A cylinder that shifts a truck's forks sideways pushes with up to 35 kN and pulls with up to 26.5 kN, and its foot must be held on a steel upright of the tilting frame. The cylinder's eye is 30 mm wide and 44 mm across, on a vertical 25 mm pin, and is to be held above and below by two identical pieces. Seen from above and measured from the pin's axis, the upright's front face is 28 mm behind and its inner face 24.5 mm to the side, away from the cylinder; it is 40 mm wide. A plate slides past 31 mm in front of the axis. The cylinder's barrel, 60 mm across, begins 30 mm from the axis. The front of the carriage that bears the frame lies 64 mm behind the axis, and 7 mm less when the frame tilts forward, fork tips down. Two cross bars of the frame lie across the pin's axis, 30 mm above the upper piece and 90 mm below the lower one. That comes to 400 pieces a year, for indoor use.

Each piece takes half the force, 17.7 kN pushing and 13.3 kN pulling. A 15 mm S355 plate, laser-cut, gives 17,700 / (25 × 15) = 47 MPa of bearing pressure on the pin.

The force runs beside the upright, not through it, so a lug on the front face alone would twist its weld. The plate is therefore cut as an angle that wraps the upright's corner: 24 mm along the inner face and the full 40 mm across the front. Under push, the plate bears against the upright's corner, but the force passes 28 mm in front of it and turns the plate with 17,700 × 0.028 = 496 N m, which lifts the inner leg's rear end off the steel. The welds carry that: both legs need fillets of 5 mm throat along their whole length, above and below the plate. These then see about 120 MPa at their worst end, which S355 bears.

The front edge is 27 mm ahead of the pin's axis, which leaves 4 mm to the sliding plate. Toward the cylinder, 13.5 mm of steel remain beyond the hole. The pull shears it with 13,300 / (2 × 13.5 × 15) = 33 MPa.

The two holes are drilled and reamed in line after both pieces are welded to the upright, so that the pin goes through both. This must be done before the frame's cross bars are welded on: they leave 30 mm above the holes and 90 mm below, too little for drill and reamer.

CAD program (build123d, mm):

```python
"""Shift hanger. Two of these, round the upright's corner, are the clevis of the side-shift cylinder's foot.

Drawn where it sits in the truck: the pin's axis is at x = 934, y = 119. x runs forward to the sliding plate, y from the cylinder toward the upright.
"""

from build123d import *

RAIL_H = 45
BUSH_T = 2
STAGE_GAP = 3
OUTER_Y = 285  # from the truck's middle to the backs of the mast's outer rails
MIDDLE_Y = OUTER_Y - RAIL_H - STAGE_GAP
INNER_Y = MIDDLE_Y - RAIL_H - STAGE_GAP
CARRIAGE_Y = INNER_Y - RAIL_H - STAGE_GAP
LUG_T = 15
PIVOT_PLAY = 0.5
UPRIGHT_Y, UPRIGHT_T = CARRIAGE_Y + PIVOT_PLAY + BUSH_T, 40
BAR_X = 922
BAR_W = 35
STRIP = (560, 20, 8)
SLIDER_X = BAR_X + BAR_W + STRIP[2]
SHIFT_D = 60
SHIFT_EYE = 119
WAIST_X = 906
SHIFT_X = SLIDER_X - SHIFT_D / 2 - 1


def holes(d, points):
    with Locations(*points):
        Circle(d / 2, mode=Mode.SUBTRACT)


x, y, front = SHIFT_X, SHIFT_EYE, SLIDER_X - 4
with BuildPart() as hanger:
    with BuildSketch():
        Polygon((WAIST_X - 24, UPRIGHT_Y), (WAIST_X - 24, y + 8), (x - 22, y - 26), (front - 10, y - 26), (front, y - 16), (front, y + 30), (WAIST_X + 22, UPRIGHT_Y + UPRIGHT_T), (WAIST_X, UPRIGHT_Y + UPRIGHT_T), (WAIST_X, UPRIGHT_Y), align=None)
        holes(25, [(x, y)])
    extrude(amount=LUG_T)

result = hanger.part
```
